Robot joint housings, 110 mm square outside, end in a 90 mm square opening with 25 mm corner radii, which this part closes and which must have a vent that can be shut. Measured from the housing's axis, the end face has M6 threads at the corners of an 82 mm square and three M3 threads along each edge, 49.5 mm out and 25 mm apart. Inside, in half of the housings, the part carries and cools an 86 mm square drive board, rated 20 A, with M3 holes on a 64 mm square and a 22 × 46 mm thermal pad, centred 14 mm to one side, that is to be squeezed from 3.5 to 3 mm; arm links bolted to the housing's sides overlap this end and must bear on the housing alone, no screw may stand proud outside, and 80 are needed a year.

Closing, centring, carrying and cooling can all be done by one plate, milled from 6061, which conducts heat well and needs no mould at 80 a year.

It is 109 mm square, so its edges lie 0.5 mm behind the housing's sides and a link never touches it. At 5 mm thick it takes the M6 countersinks, 3.4 mm deep, with 1.6 mm left under them. Twelve countersunk M3 screws hold the edges down.

Four corner lands stand 3 mm high inside. They are the corners of an 89.8 mm square with 25 mm radii, so they measure 87.4 mm across and centre the cover by the opening's corner radii alone, with 0.13 mm a side. They also carry the board at the height that squeezes the pad to 3 mm. The board's threads are blind, so they don't open the housing. The vent is a tapped M3 hole between two lands, closed by a countersunk screw.

The model, in build123d:

```python
"""Large cover."""

from collections import namedtuple
from types import SimpleNamespace as Sizes
from build123d import *

PILOT_PLAY = 0.03       # off the male part of a register
WIDE_PLAY = 0.1         # the same, on the large motor's flange, which its dowels place
LEAD_IN, BREAK = 0.5, 0.3
PITCH = {2: 0.4, 3: 0.5, 4: 0.7, 5: 0.8, 6: 1, 8: 1.25, 10: 1.5}
CORE = {2: 1.6, 3: 2.5, 4: 3.3, 5: 4.2, 6: 5, 8: 6.8}
CLEARANCE = {2: 2.4, 3: 3.4, 4: 4.5, 5: 5.5, 6: 6.6, 8: 9, 10: 11}
COUNTERBORE = {3: 6, 4: 8}
SUNK_HEAD = 2.24                                                # ISO 10642, times the thread
Pin = namedtuple("Pin", "d length")                             # ISO 2338
WAIST_DOWEL = Pin(4, 16)
SMALL_DOWEL = Pin(3, 12)
ENCODER_T = 4
ENCODER_SINK = 1.5      # the reader stands that deep in a register of the brake's back, and its ears lie on that back
HUB_END = 1             # end wall of the encoder's hub
BRAKE_SPIGOT = 2        # centres the brake in the rear bearing's bore, and shuts that bearing in against the shield's lip
SPRING_T = 0.8          # wave spring as fitted
WINDING_GAP = 0.5
QUARTERS = (45, 135, 225, 315)
EIGHTHS = tuple(22.5 + 45 * k for k in range(8))
Bearing = namedtuple("Bearing", "bore inner_d d width")     # inner_d: outside of the inner ring
Seal = namedtuple("Seal", "bore d width")


def drive(**given):
    """A drive's sizes, with the stations that follow from them. z = 0 is the motor flange's face, +z points to the gear."""
    s = Sizes(**given)
    s.nut_at = s.bearing_at + s.bearing.width
    s.retainer_at = s.bearing_at - s.retainer_t
    s.tip = s.cup_seat + s.cup_recess
    s.gear_end = s.cup_seat + s.cup_length
    s.ring_at = s.gear_end - s.ring_t
    s.shaft_end = s.gear_end - BREAK - s.cam_screw - s.cam_wall
    s.stack_front = s.end_wall - WINDING_GAP - s.end_turns
    s.stack_rear = s.stack_front - s.stack
    s.rear = s.stack_rear - s.end_turns - WINDING_GAP - s.shield_pilot
    s.brake_at = s.rear - s.shield_t
    s.brake_back = s.brake_at - s.brake_t
    s.encoder_at = s.brake_back + ENCODER_SINK
    s.rear_bearing_at = s.brake_at + BRAKE_SPIGOT
    s.spring_floor = s.end_wall + s.front_bearing.width + SPRING_T
    s.tail_end = s.encoder_at - ENCODER_T + HUB_END + BREAK
    return s


LARGE = drive(
    name="Large", rear_end="Large", play=WIDE_PLAY,
    flange_d=104, flange_t=8, flange_r=47, flange_screw=4, switch_angle=45,
    flange_angles=tuple(q + a for q in QUARTERS for a in (-15, 0, 15) if q + a != 45), flange_dowels=(0, 180), flange_dowel_r=48,
    sleeve_d=86, collar_t=0, stator_d=76, stack=30, end_turns=6, end_wall=-7, rotor_d=46, rotor_bore=22, collar_d=26,
    front_bearing=Bearing(17, 22.8, 35, 10), rear_bearing=Bearing(12, 15.8, 24, 6), shaft_way=24, shaft_seal=Seal(17, 28, 6),
    shield_t=5, shield_pilot=2, shield_r=40.3, lead_r=33, lead_angles=(180,), lead_hole=8, lead_bore=6.2,
    brake_d=50, brake_t=24, brake_r=21.5, brake_screw=3,
    bearing=Bearing(70, 83, 100, 13), inner_shoulder=78, outer_shoulder=90, bearing_at=7.5, output_seal=Seal(80, 88, 4),
    retainer_d=102, retainer_pitch=1, retainer_t=7, spanner_d=3, nut_d=80, nut_pitch=1.5, nut_t=7,
    cup_seat=27, cup_recess=1.5, cup_length=44, cup_d=81.3, cup_wall=0.8, boss_d=52, boss_t=4, boss_bore=26,
    cup_r=19, cup_screw=8, cup_screws=8, cup_grip=12,
    ring_d=100, ring_t=14, ring_r=46.25, ring_screw=4, ring_angles=tuple(q + a for q in QUARTERS for a in (-18, -8.5, 8.5, 18)), ring_dowels=(45, 225),
    cam_bore=14, cam_flat=1, cam_seat=16, cam_hub=26, cam_wall=3, cam_screw=5)
SMALL_MOTOR = dict(
    rear_end="Small", play=PILOT_PLAY,
    flange_d=63, flange_t=5, flange_r=27.5, flange_screw=3, switch_angle=0,
    flange_angles=tuple(q + a for q in QUARTERS for a in (-10, 10)), flange_dowels=(),
    sleeve_d=48, stator_d=38, end_turns=3, rotor_d=23, rotor_bore=10, collar_d=13,
    front_bearing=Bearing(8, 10.6, 16, 5), rear_bearing=Bearing(8, 10.6, 16, 5), shaft_way=10, shaft_seal=Seal(8, 12, 3),
    shield_t=4.5, shield_pilot=1.5, shield_r=21.3, lead_r=17, lead_angles=(-14, 0, 14), lead_hole=3, lead_bore=2,
    brake_d=32, brake_r=13.5, brake_screw=2,
    cup_d=43.3, cup_wall=0.5, ring_d=60, ring_r=27, ring_screw=3, ring_angles=EIGHTHS, ring_dowels=(),
    cam_bore=7, cam_flat=0.6, cam_hub=12, cam_wall=1.7, cam_screw=3)
SMALL = drive(
    name="Small", **SMALL_MOTOR, collar_t=0, stack=16, end_wall=-3.5, brake_t=15,
    bearing=Bearing(35, 45.8, 60, 10), inner_shoulder=41, outer_shoulder=51.5, bearing_at=6.5, output_seal=Seal(40, 47, 4),
    retainer_d=62, retainer_pitch=1, retainer_t=6, spanner_d=3, nut_d=43, nut_pitch=1, nut_t=5,
    cup_seat=21.5, cup_recess=1, cup_length=26.5, boss_d=29, boss_t=3, boss_bore=10,
    cup_r=10, cup_screw=5, cup_screws=6, cup_grip=9, ring_t=6.5, cam_seat=9)
LAND_T = 3
BOARD_SCREW = 3
BOARD_GRIP = 4.4
LAND_MARGIN, LAND_PLAY = 4.5, 0.2
LARGE_CUBE = Sizes(
    drive=LARGE, side=110, edge=2, cover_t=5,
    room=90, room_r=25, web_t=9, cap_d=85, cap_t=10,
    end_square=82, end_screw=6, end_grip=14,
    dot_square=90, dot_d=4, dot_depth=2,
    end_dowel=WAIST_DOWEL, end_dowels=((49.5, 34), (-49.5, -34)), end_dowel_depth=7,
    sockets=(-70, -87), supply_d=3, motor_d=2.8, motor_plug_t=28, phase_pitch=6.6,        # MR60, mated, which leaves its wires room to bend under the shield
    board=(86, 86), board_r=26, board_holes=(64, 64), pad=(22, 46), pad_at=(14, 0),
    plugs={"supply": (-33, 0), "bus": (-35, -14), "motor": (33, 0), "brake": (-15, -15), "encoder": (-23, 14), "home": (33, 23)})
SMALL_CUBE = Sizes(
    drive=SMALL, side=70, edge=1, cover_t=4,
    room=60, room_r=14, web_t=7, cap_d=47, cap_t=7,
    end_square=58, end_screw=4, end_grip=7,
    dot_square=56, dot_d=3, dot_depth=2.5,
    end_dowel=SMALL_DOWEL, end_dowels=((32, 21), (-32, -21)), end_dowel_depth=5,
    sockets=(-37.5, -54.5),
    supply_d=2.2, motor_d=1.8, motor_plug_t=11, phase_pitch=3.5,        # MR30
    board=(57, 57), board_r=12, board_holes=(43, 43), pad=(14, 30), pad_at=(9, 0),
    plugs={"supply": (-10, 23), "bus": (-20, -11), "motor": (22, 0), "brake": (-8, 15), "encoder": (-19, 12), "home": (23, 13.5)})
SIDE_HOLES = (96, 90)
RIM_R = 49.5
RIM_PITCH = 25
RIM_SCREW = 3
VENT_AT = (38, -24)
COVER_SET_BACK = 0.5                                            # a link's flange passes over a large cover's edge, and bears on the cube alone
LARGE_COVER = LARGE_CUBE.side - 2 * COVER_SET_BACK
DRIVER_WAY = 6.5                                                # through the waist's output cube, its cover and link 1, to the shoulder's screws


def corners(x, y=None):
    return [(sx * x / 2, sy * (y or x) / 2) for sx, sy in ((1, 1), (-1, 1), (-1, -1), (1, -1))]


def facing_up(z):
    return Plane.XY.offset(z)


def facing_down(z):
    return Plane((0, 0, z), x_dir=(1, 0, 0), z_dir=(0, 0, -1))


def square(plane, size, edge):
    """A rectangle with its corners cut off."""
    with BuildSketch(plane) as outline:
        Rectangle(*size)
        chamfer(outline.vertices(), edge)
    return outline.sketch


Holes = namedtuple("Holes", "name kind d depth face points through head flat", defaults=(False, 0, False))


def tap_depth(d, grip):
    return grip + 2 * PITCH[d]


def core_depth(holes):
    return holes.depth + (0 if holes.through else (1.5 if holes.flat else 2) * PITCH[holes.d])


def on(holes):
    return [holes.face.location * Pos(*p) for p in holes.points]


def drill(*sets):
    """Cuts the sets of holes in the piece that is being built. Threads are plain, at their major diameter."""
    for holes in sets:
        with Locations(*on(holes)):
            if holes.kind == "counterbored":
                CounterBoreHole(CLEARANCE[holes.d] / 2, COUNTERBORE[holes.d] / 2, holes.head, holes.depth)
            elif holes.kind == "countersunk":
                CounterSinkHole(CLEARANCE[holes.d] / 2, SUNK_HEAD * holes.d / 2, holes.depth, counter_sink_angle=90)
            else:
                Cylinder(holes.d / 2, holes.depth, align=BELOW, mode=Mode.SUBTRACT)
            if holes.kind == "tapped" and not holes.through:
                Cylinder(CORE[holes.d] / 2, core_depth(holes), align=BELOW, mode=Mode.SUBTRACT)


BELOW = (Align.CENTER, Align.CENTER, Align.MAX)


def rim_points():
    return [p for k in (-1, 0, 1) for p in ((RIM_R, k * RIM_PITCH), (-k * RIM_PITCH, RIM_R), (-RIM_R, -k * RIM_PITCH), (k * RIM_PITCH, -RIM_R))]


def driver_ways(face, depth, through=True):
    return Holes("driver", "drilled", DRIVER_WAY, depth, face, corners(*SIDE_HOLES), through)


def land_sizes(c):
    """Outline and corner radius of a cover's lands, and the widths of the two ways between them."""
    room = c.room if isinstance(c.room, tuple) else (c.room, c.room)
    return tuple(w - LAND_PLAY for w in room), c.room_r, tuple(w - 2 * LAND_MARGIN for w in c.board_holes)


def lands(c):
    """The four lands on a cover's inside; z = 0 is the cover's outer face."""
    size, r, ways = land_sizes(c)
    with BuildSketch(facing_up(c.cover_t)) as four:
        RectangleRounded(*size, r)
        Rectangle(ways[0], 2 * size[1], mode=Mode.SUBTRACT)
        Rectangle(2 * size[0], ways[1], mode=Mode.SUBTRACT)
    return four.sketch


def board_screw_holes(c):
    top = c.cover_t + LAND_T
    through = c is SMALL_CUBE
    return Holes("board screws", "tapped", BOARD_SCREW, top if through else tap_depth(BOARD_SCREW, BOARD_GRIP), facing_up(top), corners(*c.board_holes), through)


def vent_hole(c, at):
    return Holes("vent screw", "tapped", RIM_SCREW, c.cover_t, facing_down(0), [at], True, SUNK_HEAD * RIM_SCREW)


def sink_vent(holes):
    with Locations(*on(holes)):
        CounterSinkHole(holes.d / 2, holes.head / 2, holes.depth, counter_sink_angle=90)


def dowel_ways(c):
    return Holes("end dowels", "drilled", CLEARANCE[c.end_dowel.d], c.cover_t, facing_down(0), c.end_dowels, True)


def large_cover_holes(waist=False):
    c, outer = LARGE_CUBE, facing_down(0)
    kind, d = ("drilled", CLEARANCE[c.end_screw]) if waist else ("countersunk", c.end_screw)
    return [Holes("corner screws", kind, d, c.cover_t, outer, corners(c.end_square), True),
            Holes("cover screws", "countersunk", RIM_SCREW, c.cover_t, outer, rim_points(), True),
            vent_hole(c, VENT_AT), board_screw_holes(c), *([dowel_ways(c), driver_ways(outer, c.cover_t)] if waist else [])]


waist = False

c, holes = LARGE_CUBE, large_cover_holes(waist)
with BuildPart() as cover:
    extrude(square(Plane.XY, (LARGE_COVER, LARGE_COVER), c.edge), c.cover_t)
    chamfer(cover.faces().sort_by(Axis.Z)[0].edges(), LEAD_IN)
    extrude(lands(c), LAND_T)
    drill(*holes)
    sink_vent(holes[2])

result = cover.part
```
